At the tail of a ball screw module, one block holds the screw's floating bearing (26 mm outside, 8 mm wide) and two end-stop buffers, and supports the covers and sealing strip. Take heights from the screw's axis and depths from the end cap's inner face. The base's seat is at -28 mm between shoulders 99 mm apart; beyond them its floor rises to -25 mm, between walls 128 mm apart. M6 screws come up at depth 10 mm, 32 and 44 mm either side. Buffers have M5 studs at ±34 mm, height 10 mm, and may hit with 4.8 kN together, toward the cap. The cap's M3 screws are at ±45 and ±54 mm, height 16.5 mm. Covers lie at 28 mm, with M3 screws at depth 10 mm, ±46 and ±56 mm, and leave a 64 mm slot. The strip lies at 32 mm, its M3 clamp screws at depth 5 mm, ±23.5 mm. Extra depth lengthens the module. 300 a year.

The stop load sizes the joint. It acts 38 mm above the seat, so 4.8 kN tips the block with 182 N m about its edge at the cap. The four M6 screws are 10 mm from that edge: 182 / 0.010 / 4 = 4.6 kN each, which M6 threads 13.5 mm deep can hold.

I mill it from 6061-T6, 15 mm deep. That houses the 8 mm bearing with room to slide as the screw warms, in a 26 H7 bore that goes right through.

The foot is 98.9 mm wide and locates between the shoulders with 0.05 mm at each side. Above a 7 mm step the block widens to 127 mm to reach the cover screws; the step clears the raised floor by 4 mm. A 63 mm wide land rises the last 4 mm through the slot, so the strip is clamped level with the covers.

The model, in build123d:

```python
"""X tail block."""

from types import SimpleNamespace
from build123d import *

PITCH = {3: 0.5, 4: 0.7, 5: 0.8, 6: 1, 12: 1, 16: 1.5, 25: 1.5}
LEAD_IN = 0.5
TOP, SEAT, FLOOR = 32, -28, -31  # top, rail seat and floor, from the screw's axis
LEDGE = 3
WALL, SKIRT, LIP, OPENING = 3.5, 2.5, 4, 64
CAP_T = 8
CLAMP_X = 13
CLAMP_Y = 23.5
PAD_TOP = 14
INSIDE_R = 3.2
FLOATING_D = 26
BUFFER_AT = (34, 10)
BLOCK_T, BLOCK_SCREW_X, BLOCK_STEP = 15, 10, 7
ARM_L, ARM_W = 43, 10
EARTH_X = 28
EARTH_Y = 37
JUNCTION_W = 8


def module(**sizes):
    m = SimpleNamespace(**sizes)
    m.axis = m.height - TOP
    m.seat, m.floor = m.axis + SEAT, m.axis + FLOOR
    m.ledge, m.shoulder = m.seat + LEDGE, m.gauge + m.rail.width / 2
    m.inner = m.width / 2 - SKIRT - WALL
    m.profile = m.length - 2 * CAP_T
    m.rail_holes = [(m.rail_x + (k - (m.rail_screws - 1) / 2) * m.rail.pitch, y) for y in (-m.gauge, m.gauge) for k in range(m.rail_screws)]
    m.blocks = [(x, y) for x in m.block_x for y in (-m.gauge, m.gauge)]
    m.block_holes = [(x + a * m.rail.holes[0] / 2, y + b * m.rail.holes[1] / 2) for x, y in m.blocks for a in (-1, 1) for b in (-1, 1)]
    m.port_x = (m.block_x[0] + m.rail.port, m.block_x[1] - m.rail.port)
    m.ports = [(x, y) for x in m.port_x for y in (-m.gauge, m.gauge)]
    m.wing = SEAT + m.rail.total
    m.earth = (m.length - EARTH_X, m.plug_side * EARTH_Y)
    m.junction_y = 1 + JUNCTION_W / 2 - m.inner
    return m


RAIL_15 = SimpleNamespace(width=15, height=15, waist=11, pitch=60, screw=4, hole=4.5, head=7.5, sink=5.3, total=28, gap=4.3,
                          block=(61.4, 39.4, 34), holes=(26, 26), deep=5, port=25, bolt=16, block_bolt=20)
RAIL_MINI = SimpleNamespace(width=15, height=10, waist=12.6, pitch=40, screw=3, hole=3.5, head=6, sink=4.5, total=16, gap=4,
                            block=(42.1, 26.7, 32), holes=(20, 25), deep=4, port=17.2, bolt=12, block_bolt=10)
X = module(name="X", length=820, width=140, height=84, seam=29, wall_top=50, slider=472, cover_holes=[(18, 46), (18, 56)],
           face_holes=[(y, 68.5) for y in (-54, -45, 45, 54)],
           rail=RAIL_15, gauge=42, rail_x=340, rail_l=628, rail_screws=11, block_x=(-50, 12), wing_t=15.5,
           motor_l=86, plug_side=1, beam=10, tail_screw_y=(32, 44), cap_screw=(57, 7))
Y = module(name="Y", length=800, width=116, height=68, seam=20.5, wall_top=46, slider=467, cover_holes=[(33, 46.5), (45, 46.5)],
           cap_screw=(51.5, 7.5),
           rail=RAIL_MINI, gauge=35, rail_x=334, rail_l=596, rail_screws=15, block_x=(-47, -4.5), wing_t=6.5,
           motor_l=70, plug_side=-1, beam=18, tail_screw_y=(34,), face_holes=[(y, 59) for y in (-35, -12, 12, 35)])
BRACKET_L = 128
BRACKET_FACE = -4
BRACKET_H = 122
ARM_Z = BRACKET_H - Y.width / 2
BRACKET_AT = Vector(X.slider, 0, X.height + PAD_TOP)
UP = (Align.CENTER, Align.CENTER, Align.MIN)
DOWN = (Align.CENTER, Align.CENTER, Align.MAX)


def pair(x, y):
    return [(x, -y), (x, y)]


def mirrored(spots):
    return [spot for x, y in spots for spot in pair(x, y)]


def across(y, z):
    return [(-y, z), (y, z)]


def on_z(z, spots, way=1):
    """Places (x, y) on a face at z that looks up, or down."""
    return [Location((x, y, z), (0 if way > 0 else 180, 0, 0)) for x, y in spots]


def on_x(x, spots, way=1):
    """Places (y, z) on a face at x that looks along x, or against it."""
    return [Location((x, y, z), (0, 90 * way, 0)) for y, z in spots]


THREAD = {"cover": 7, "clamp": 7.5, "base end": 10, "slider": 13.5, "nut": 11.5, "motor": 10.5, "flag": 6, "guide": 5.5, "side": 4.5,
          "tail block": 13.5, "tray": 7.5, "nipple": 6, "chain bracket": 10.5}


def hole(places, d, depth):
    with Locations(*places):
        Cylinder(d / 2, depth, align=DOWN, mode=Mode.SUBTRACT)


def tapped(places, d, depth, blind=True):
    hole(places, d, depth)
    if blind:
        hole(places, d - PITCH[d], depth + 2 * PITCH[d])


def flared(places, d, by):
    with Locations(*places):
        Cone(d / 2, d / 2 + by, by, align=DOWN, mode=Mode.SUBTRACT)


def bored(places, d, depth):
    hole(places, d, depth)
    flared(places, d, LEAD_IN)


def slab(x0, x1, width, z0, z1, y=0, mode=Mode.ADD):
    with Locations(((x0 + x1) / 2, y, z0)):
        Box(x1 - x0, width, z1 - z0, align=UP, mode=mode)


def tail_screws(m):
    """They come up through the base into the tail block: (x, y), x from the cap's inner face."""
    return mirrored((BLOCK_SCREW_X, y) for y in m.tail_screw_y)


def block_cover_holes(m):
    return mirrored((x - CAP_T, y) for x, y in m.cover_holes)


def block_face_holes(m):
    return [(y, z - m.axis) for y, z in m.face_holes]


X.place = Location()
Y.place = Location(Plane(BRACKET_AT + (BRACKET_FACE, BRACKET_L / 2 - Y.length, ARM_Z), x_dir=(0, 1, 0), z_dir=(-1, 0, 0)))
X.frame, X.carrier, Y.frame, Y.carrier = "base", "arm", "arm", "tool slider"
m = X
tail = True

half, foot, roof, step = m.inner - 0.5, m.shoulder - 0.05, TOP - LIP, SEAT + BLOCK_STEP
with BuildPart() as block:
    with BuildSketch(Plane.YZ) as outline:
        if not tail:
            Polygon((0, m.beam), (half, m.beam), (half, roof), (0, roof), align=None)
        elif m is X:
            Polygon((0, SEAT), (foot, SEAT), (foot, step), (half, step), (half, roof), (0, roof), align=None)
            fillet(outline.vertices().sort_by_distance((foot, step))[0], INSIDE_R)
        else:
            Polygon((0, SEAT), (foot, SEAT), (foot, roof), (0, roof), align=None)
        mirror(about=Plane.YZ)
    extrude(amount=BLOCK_T)
    slab(0, BLOCK_T, OPENING - 1, roof, TOP)
    if m is Y and not tail:
        for way in (-1, 1):
            slab(BLOCK_T, ARM_L, ARM_W, m.beam, roof, y=way * (half - ARM_W / 2))
    if m is X or not tail:
        tapped(on_x(0, block_face_holes(m), -1), 3, BLOCK_T, blind=False)
        tapped(on_z(roof, block_cover_holes(m)), 3, THREAD["cover"])
    tapped(on_z(TOP, pair(CLAMP_X - CAP_T, CLAMP_Y)), 3, THREAD["clamp"])
    if tail:
        tapped(on_z(SEAT, tail_screws(m), -1), 6, THREAD["tail block"])
        bored(on_x(BLOCK_T, [(0, 0)]), FLOATING_D, BLOCK_T)  # H7 for a 6000 bearing, free to slide
        tapped(on_x(BLOCK_T, across(*BUFFER_AT)), 5, BLOCK_T, blind=False)

result = block.part
```
